A robot's removable mop needs a tray: water tank below its lid, and carrier for the cloth. Floor is z = 0; y = 0 is the front wall of the robot's recess, y backward. Ledges in the recess are 153 mm apart. The robot's back is an arc of 142 mm radius about y = -82.3. Outside the recess its belly is at z = 10; tyres end at y = -44.8. The tank's lid sits at z = 26.3. We want 150 ml.

The cloth is 3.5 mm thick and 236 mm wide, with front edges at y = -38 and, over the middle 158 mm, -22. It is held by tape pairs, 40 x 16 x 2.5 mm, at x = 0, y = -3.8 and, turned 90°, x = ±95, y = -7.3. Felt wicks in rings, 14 x 2.5 mm, go at x = ±38, y = 21.7. A 6.5 mm roller, 5 wide, on a 2 x 12 mm pin has its axis at y = 57.7, z = 3.25. It meets sills. 50,000 a year.

Tank and carrier are one ABS moulding, so only the lid and the wicks can leak. The plate is 2.2 mm thick with its underside at z = 3, which presses the 3.5 mm cloth by half a millimetre.

The tank's walls are 1.3 mm thick, to save room. They stand 152 mm apart outside, between the ledges, and the back one is flush with the robot's back, at 142 mm radius. 1 mm further in, it would cost 157 mm x 1 mm x 21 mm = 3.3 ml. The plate reaches just past it, and the lid's designer is asked to move the lid's back edge and lip out by 1 mm to match. About 74.5 cm² x 21 mm gives 156 ml to the brim. The lid sinks 6 ml into it, so 150 ml reaches the cloth.

Pockets in the underside take the tapes, wick rings and roller, with their roofs raised into the tank where needed. Above each wick a 1.5 mm hole lets the water drip. The wick pockets are only 1.2 mm deep, under a 1 mm roof level with the tank's floor. Pockets for 2.5 mm rings would need raised roofs, with the holes 1.8 mm above that floor, and about 67 cm² x 1.8 mm = 12 ml would never drain. So the wicks' designer is asked for rings 1.2 mm thick instead of 2.5 mm, and for felts that are also 1.3 mm thinner, and dense enough to drip no faster. The roller's pin snaps into a slot narrower than itself.

The front edges turn up by 4.2 mm over 7 mm, so that low sills slide under. They end 7 mm behind the tyres.

CAD program (build123d, mm):

```python
"""Mop tray. The plate that carries the pad, with the tank's walls on it.

y is 102.3 more here than in the brief: it counts from the robot's middle, and the mop is drawn 20 mm out of its seat.
"""

import math
from build123d import *

THIN = 1.5
DRAFT, RIB_DRAFT = 1, 0.6
FAR = 170  # beyond the body
BODY_R = 142
BELLY_Z = 10
MOP_OUT, MOP_NOTCH, MOP_EAR, MOP_CORNER = 20, (79, 80.5), (109, 64), (120, 108.5)
MOP_NOTCH_R, SKI_L, SKI_RISE = 3, 7, 4.2  # the plate's front edges turn up behind the pad, to ride over a sill
MOP_BACK = [(77.5, 139), (31, 157)]
MOP_TAIL = 168.7
MOP_HOLLOW = 153.2
MOP_T, PLATE_Z, PLATE_T = 3.5, 3, 2.2  # the floor presses the pad's pile half a millimetre against the plate
TAIL_Y, TAIL_ROLLER, TAIL_PIN, TAIL_BLOCK = 160, (6.5, 5), (2, 12), (9, 153.6, 168)
TANK_X = 76
TANK_TOP = 26.3
RECESS_Y = 82
TANK_FRONT = RECESS_Y + MOP_OUT + 0.35
WICK_AT = (38, 124)
WICK_RING = 14
WICK_Z = 4.2  # roof of the wicks' pockets, 1 mm under the tank's floor
TAPES, TAPE = [(0, 98.5, 0), (95, 95, 90), (-95, 95, 90)], (40, 16, 1.25)  # hook and loop are 2.5 thick together
TAPE_Z = MOP_T + 2 * TAPE[2]


def tan(degrees):
    return math.tan(math.radians(degrees))


def both(*points):
    """The points, and their mirror images on the left."""
    return [(side * x, y) for x, y in points for side in (1, -1)]


def Prism(outline, z0, z1, draft=0, mode=Mode.ADD):
    """An outline at z0, carried to z1; its sides lean in by the draft on the way."""
    solids = [Solid.extrude(face.moved(Pos(0, 0, z0)), (0, 0, z1 - z0)) for face in outline.faces()]
    if draft:
        neutral = Plane((0, 0, z0), z_dir=(0, 0, z1 - z0))
        solids = [s.draft([f for f in s.faces() if abs(f.normal_at().Z) < 0.5], neutral, draft) for s in solids]
    return BasePartObject(Part(solids), mode=mode)


def Block(x0, x1, y0, y1, z0, z1, draft=0, r=0, mode=Mode.ADD):
    """A rectangle with corners of radius r at z0, carried to z1."""
    with BuildSketch() as outline:
        with Locations(((x0 + x1) / 2, (y0 + y1) / 2)):
            RectangleRounded(abs(x1 - x0), abs(y1 - y0), r) if r else Rectangle(abs(x1 - x0), abs(y1 - y0))
    return Prism(outline.sketch, z0, z1, draft, mode)


def Post(d, tip, root, draft=RIB_DRAFT, mode=Mode.ADD):
    """A round boss, d across at its tip and wider by the draft toward its root."""
    high, plane = abs(root - tip), Plane((0, 0, tip), x_dir=(0.6, 0.8, 0), z_dir=(0, 0, root - tip))
    solid = Solid.make_cone(d / 2, d / 2 + high * tan(draft), high, plane) if draft else Solid.make_cylinder(d / 2, high, plane)
    return BasePartObject(solid, mode=mode)


def Bore(d, mouth, floor, draft=0):
    """A round hole, d across at its mouth and narrower by the draft toward its floor."""
    return Post(d, mouth, floor, -draft, Mode.SUBTRACT)


def Rod(d, start, end, mode=Mode.ADD):
    """A cylinder from one point to another."""
    way = Vector(end) - Vector(start)
    return BasePartObject(Solid.make_cylinder(d / 2, way.length, Plane(start, z_dir=way)), mode=mode)


def mop_outline(w, tail=False):
    """The pad's outline, w further in; with the tail, that of the plate."""
    (nx, ny), (ex, ey), (cx, cy), (middle, (tx, ty)) = MOP_NOTCH, MOP_EAR, MOP_CORNER, MOP_BACK
    back = 0.8 if tail else -w
    corner, root = (cx - w + 0.9 * (back + w), cy + 0.2 * back), (tx + 3 * tail, ty + back + 0.6 * tail)
    with BuildSketch() as outline:
        with BuildLine() as edge:
            Polyline((0, ny + w), (nx + w, ny + w), (nx + w, ey + w), (ex - 0.8 * w, ey + w), corner)
            ThreePointArc(corner, (middle[0] + 0.5 * back, middle[1] + 0.9 * back + tail), root)  # the plate reaches just past the tank's back wall
            mirror(edge.line, Plane.YZ)
            ThreePointArc(root, (0, MOP_TAIL if tail else MOP_HOLLOW - w), (-root[0], root[1]))
        make_face()
        for spot, r in (((nx, ny), MOP_NOTCH_R + 2 * w), ((nx, ey), 4.5), ((ex, ey), 4.5), (corner, 16), (root, 15)):
            for x, y in both(spot):
                fillet(outline.vertices().sort_by_distance((x, y, 0))[0], r - w)
    return outline.sketch


def tank_outline(w):
    with BuildSketch() as outline:
        with Locations((0, MOP_OUT)):
            Circle(BODY_R - max(w, -0.5))  # flush with the robot's back
        with Locations((0, TANK_FRONT + max(w, 0))):
            Rectangle(2 * (TANK_X - w), FAR, align=(Align.CENTER, Align.MIN), mode=Mode.INTERSECT)
        fillet(outline.vertices(), 4 - max(w, 0))
    return outline.sketch


def tape_places(z):
    return [Location((x, y, z), (0, 0, turn)) for x, y, turn in TAPES]


def under_plate(up):
    """All that lies under the plate, raised by so much."""
    z, slope = PLATE_Z + up, math.degrees(math.atan2(SKI_L, SKI_RISE))
    with BuildPart() as room:
        Block(-FAR, FAR, -FAR, 2 * FAR, z, -FAR)
        for x, edge in ((FAR - SKI_L, MOP_EAR[1]), (MOP_NOTCH[0] - SKI_L, MOP_NOTCH[1])):
            Block(-x, x, 0, edge + 0.8, z + SKI_RISE, z, -slope)
    return room.part


def tray_hollows(w):
    """Pockets in the tray's underside for the wicks, the hook tapes and the roller, w larger."""
    (d, wide), x, y = TAIL_ROLLER, TAPE[0] / 2 + 0.5, TAPE[1] / 2 + 0.5
    with BuildPart() as hollows:
        if not w:  # the plate itself roofs the wicks, so that the tank drains down to its floor
            with Locations(*both(WICK_AT)):
                Post(WICK_RING, WICK_Z, 0, 0)
        with Locations(*tape_places(0)):
            Block(-x - w, x + w, -y - w, y + w, TAPE_Z + w, PLATE_Z if w else 0, r=2.5 + w)
        with Locations((0, TAIL_Y)):
            Block(-wide / 2 - 0.3 - w, wide / 2 + 0.3 + w, -d / 2 - 0.6 - w, d / 2 + 0.6 + w, d + 0.6 + w, PLATE_Z if w else 0, -DRAFT)
    return hollows.part


def pin_slot():
    (d, long), z = TAIL_PIN, TAIL_ROLLER[0] / 2
    with BuildPart() as slot:
        Rod(d, (-long / 2 - 0.2, TAIL_Y, z), (long / 2 + 0.2, TAIL_Y, z))
        Block(-long / 2 - 0.2, long / 2 + 0.2, TAIL_Y - d / 2 + 0.17, TAIL_Y + d / 2 - 0.17, z, 0, -3)
    return slot.part


floor, (x, y0, y1) = PLATE_Z + PLATE_T, TAIL_BLOCK
with BuildPart() as plate:
    Prism(mop_outline(0.8, True), PLATE_Z, BELLY_Z)
    add(under_plate(PLATE_T), mode=Mode.INTERSECT)
    add(under_plate(0), mode=Mode.SUBTRACT)
with BuildPart() as tray:
    Prism(tank_outline(0), TANK_TOP, floor, -RIB_DRAFT)
    Prism(tank_outline(1.3), TANK_TOP, floor, RIB_DRAFT, Mode.SUBTRACT)
    add(plate.part)
    Block(-x, x, y0, y1, PLATE_Z - THIN, floor + 0.3, r=1)
    add(tray_hollows(THIN))
    add([tray_hollows(0), pin_slot()], mode=Mode.SUBTRACT)
    with Locations(*both(WICK_AT)):  # drip holes
        Bore(THIN, WICK_Z, WICK_Z + THIN)

result = tray.part
```
